A housing covers the gearmotor on a cart's deck. This is its wall on the side where the car stands. Positions are from the wall's middle and the deck.
- The housing is 1,025 mm wide and 345 high. The side walls end against this wall's inner face.
- The motor's fan draws air through 59 cm² of openings in its cowl, which ends 447 to one side of the middle, at a height of 155. This wall must let in at least that much air near there, and keep out a 12 mm test finger.
- The lid's skirt hangs 32 down over the wall. Two round bosses, 16 in diameter, take its screws 420 to each side of the middle and 18 below the top. They pass through the wall and stand 2.5 out of it, up to the skirt's inner face.
- No load but handling.
- 20 a year, used indoors.

Air is the main demand here. Fourteen slots, each 120 x 8 mm with round ends, give 14 x 9.5 = 132 cm², 2.2 times the cowl's own inlet. An 8 mm width keeps out the 12 mm finger.

They stand in two columns of seven at 20 mm pitch, centred 250 and 400 mm to the motor's side and 170 above the deck. That puts them beside the end of the cowl and well below the lid's skirt.

The wall is a flat 1,025 x 345 sheet of 3 mm S235. All its features are holes, so laser cutting finishes it in one step without a bend. It covers the ends of the side walls, which leaves a corner to weld along.

Two 16.2 mm holes locate the bosses across the wall for welding, but set neither how far they stand out nor that they stand square. For that the wall is laid on a flat table, outer face down on 2.5 mm spacers, with the bosses standing on the table, and they are welded from the inside. The wall is painted with the finished housing.

The part in CadQuery (millimetres):

```python
"""Housing back. The origin is the middle of its inner face, 172.5 above the deck; x points to the motor's side, y up, z out of the housing."""

import cadquery as cq

HOUSING_W = 1025
HOUSING_H = 345
HOUSING_T = 3
VENT_L, VENT_W, VENT_PITCH, VENT_ROWS, VENT_YS, VENT_Z = 120, 8, 20, 7, (250, 400), 170
BOSS_DROP = 18
BOSS_HOLE = 16.2
BOSS_YS = (-420, 420)

vents = [
    (y, VENT_Z - HOUSING_H / 2 + (row - (VENT_ROWS - 1) / 2) * VENT_PITCH)
    for y in VENT_YS
    for row in range(VENT_ROWS)
]

wall = (
    cq.Workplane("XY")
    .rect(HOUSING_W, HOUSING_H)
    .pushPoints(vents)  # air for the motor's fan
    .slot2D(VENT_L, VENT_W)
    .pushPoints([(y, HOUSING_H / 2 - BOSS_DROP) for y in BOSS_YS])
    .circle(BOSS_HOLE / 2)
    .extrude(HOUSING_T)
)

result = wall
```
